Background: in a small greased gearbox this gear turns on a fixed pin. A plastic worm wheel drives it, and it drives the output gear.

Requirements, with heights in mm from the case boss on which it may rest:
- Pin: hard steel, 3 mm diameter, fixed at both ends.
- Output gear: 63 teeth, module 0.7, 20° pressure angle, profile shift -0.3; axis 26.25 mm away; face from 0.55 to 6.35.
- Reduction in this pair: 5.25 to 1.
- Worm wheel: from 7.25 to 13.85. It must turn with this gear as one; its hub has room for a socket up to height 12.25.
- Torque 0.25 N m, peak 0.38, both ways, at 335 rpm.
- No lubrication after assembly; no separate bearing fits inside.
- It has to slip into mesh from above, blind.
- 100,000 a year.

63 / 5.25 gives 12 teeth. At 20° that number would be undercut without a shift of about (17 - 12) / 17 = 0.29, so the shift is +0.3. This matches the gear's -0.3 and keeps the centres at 26.25 mm.

The peak tooth force is 0.38 N m / 4.2 mm = 90 N, which calls for steel. Pressed and sintered steel gives the teeth without cutting. Its pores hold oil, so the 3.05 mm bore is itself the bearing on the pin. Over the 11.5 mm between the bore's chamfers the mean pressure from that force is 90 / (3 x 11.5) = 2.6 MPa.

The same tooth form runs from end to end, as a straight pressing wants. The lower part meshes with the output gear. The upper 5 mm enter the worm wheel's socket, which drives them like a spline, so no key or flat is needed. Both ends of the teeth are chamfered, below to find the mesh and above to start the press fit.

CAD program (FreeCAD, mm):

```python
"""Pinion. Its teeth are chamfered at both ends: below to find the mesh, above to enter the worm wheel.

The case boss, from which the brief measures heights, lies at Z = 28.05.
"""

import FreeCAD as App
import Part
from FreeCAD import Vector
from math import acos, atan2, cos, pi, radians, sin, tan

MODULE = 0.7
PINION_TEETH = 12
SHIFT = 0.3
BACKLASH = 0.08
PINION_Z = (28.2, 40.3)
PINION_BORE = 3.05
PIN_D = 3


def teeth(module, count, shift, backlash, helix=0):
    """An involute gear's outline at 20 degrees, with rounded roots and a tooth on +X."""
    pitch_r = module * count / cos(radians(helix)) / 2
    pressure = atan2(tan(radians(20)), cos(radians(helix)))
    base_r, tip_r, root_r = pitch_r * cos(pressure), pitch_r + module * (1 + shift), pitch_r - module * (1.25 - shift)
    involute = lambda a: tan(a) - a
    half = lambda r: (pi / 2 + 2 * shift * tan(radians(20)) - backlash / module) / count + involute(pressure) - involute(acos(min(base_r / r, 1)))
    round_r = root_r + module / 4
    foot_r, edges = max(base_r, round_r), []
    flank = [foot_r, (2 * foot_r + tip_r) / 3, tip_r]
    for k in range(count):
        at = lambda r, a: Vector(r * cos(2 * pi * k / count + a), r * sin(2 * pi * k / count + a), 0)
        if foot_r > round_r:
            edges.append(Part.LineSegment(at(round_r, -half(foot_r)), at(foot_r, -half(foot_r))).toShape())
        edges.append(Part.Arc(*[at(r, -half(r)) for r in flank]).toShape())
        edges.append(Part.LineSegment(at(tip_r, -half(tip_r)), at(tip_r, half(tip_r))).toShape())
        edges.append(Part.Arc(*[at(r, half(r)) for r in reversed(flank)]).toShape())
        if foot_r > round_r:
            edges.append(Part.LineSegment(at(foot_r, half(foot_r)), at(round_r, half(foot_r))).toShape())
        edges.append(Part.Arc(at(round_r, half(foot_r)), at(root_r, pi / count), at(round_r, 2 * pi / count - half(foot_r))).toShape())
    return Part.Face(Part.Wire(edges))


def pinion_outline():
    return teeth(MODULE, PINION_TEETH, SHIFT, BACKLASH)


(low, high), pitch = PINION_Z, MODULE * PINION_TEETH / 2
p = pinion_outline()
p.translate(Vector(0, 0, low))
p = p.extrude(Vector(0, 0, high - low))

blank = Part.makeCylinder(pitch + 1.2, high - low - 1.4, Vector(0, 0, low + 0.7))
blank = blank.multiFuse([
    Part.makeCone(pitch - 0.3, pitch + 1.2, 0.7, Vector(0, 0, low)),
    Part.makeCone(pitch + 1.2, pitch - 0.3, 0.7, Vector(0, 0, high - 0.7)),
]).removeSplitter()
p = p.common(blank)

p = p.cut(Part.makeCylinder(PINION_BORE / 2, high - low, Vector(0, 0, low))).removeSplitter()
rims = [e for e in p.Edges if isinstance(e.Curve, Part.Circle) and e.isClosed() and e.Curve.Radius < PIN_D]
p = p.makeChamfer(0.3, rims)

result = p
Part.show(result)
```
